A snub roller presses the belt round our conveyor's drive pulley. Each end of its fixed axle needs a holder on the outside of the frame that can be shifted to track the belt. Places are x/y from the axle's centre, x along the belt toward the pulley, y toward the belt.

- The axle is a 17.46 mm hexagon, with a corner along x. It ends 5.85 mm outside the frame.
- A block, 28 mm along x and 22.2 mm high, sits over the axle's end on the holder's outer face. The axle must not jam against it.
- Two M10 bolts at 44/−15 and 0/−48 mm, with nuts 21.8 mm across, clamp the holder. They slide ±5 mm along x in the frame.
- The frame's opening for the axle is 31.5 mm long and 21.5 mm high; keep it covered.
- Load per end: 900 N × sin 15.8° = 245 N.
- 600 a year, for either side.

A flat plate is enough, because the frame's slots do the guiding. It is laser-cut from 6.35 mm S235 and powder coated. Having no bends, one blank serves both sides; only the face that takes the block differs.

- **Thickness:** 6.35 mm leaves 0.5 mm between the axle's end and the block.
- **Hexagon hole:** 17.9 mm across flats, so the axle slides through but can't turn. Even on one flat the pressure is only 245 / (5.85 × 10.1) = 4 MPa.
- **Round the axle:** a 22 mm radius. Shifted by 5 mm it still reaches 17 mm, past the opening's end at 15.7 mm, and it leaves at least 4 mm round the block for a weld.
- **Round the bolts:** 11 mm holes in ears of 13 mm radius, which carry the whole of each nut.

Straight tangents join the three rounds, which gives a compact triangle without notches.

CAD program (CadQuery, mm):

```python
"""Snub plate."""

import math
import cadquery as cq

PLATE_MID = 6.35
BOLT_HOLE = 11
SNUB_HEX_HOLE = 17.9
SNUB_BOLTS = ((44, -15), (0, -48))
SNUB_BOSS = 22
SNUB_EAR = 13


def band_outline(wheels):
    """The outline of a band that runs clockwise round wheels (x, y, r)."""
    wheels = [(cq.Vector(x, y), r) for x, y, r in wheels]
    normals = []
    for (a, ra), (b, rb) in zip(wheels, wheels[1:] + wheels[:1]):
        heading = math.atan2(b.y - a.y, b.x - a.x) + math.asin((rb - ra) / (b - a).Length)
        normals.append(cq.Vector(-math.sin(heading), math.cos(heading)))
    outline = cq.Workplane("XY")
    for k, (centre, r) in enumerate(wheels):
        before, after = normals[k - 1], normals[k]
        start = (centre + before * r).toTuple()[:2]
        middle = (centre + (before + after).normalized() * r).toTuple()[:2]
        end = (centre + after * r).toTuple()[:2]
        outline = outline.lineTo(*start) if k else outline.moveTo(*start)
        outline = outline.threePointArc(middle, end)
    return outline.close()


def snub_outline():
    return band_outline([(0, 0, SNUB_BOSS), *[(x, y, SNUB_EAR) for x, y in SNUB_BOLTS]])


plate = (
    snub_outline()
    .moveTo(0, 0)
    .polygon(6, SNUB_HEX_HOLE / math.cos(math.pi / 6))
    .pushPoints(SNUB_BOLTS)
    .circle(BOLT_HOLE / 2)
    .extrude(PLATE_MID / 2, both=True)
)

result = plate
```
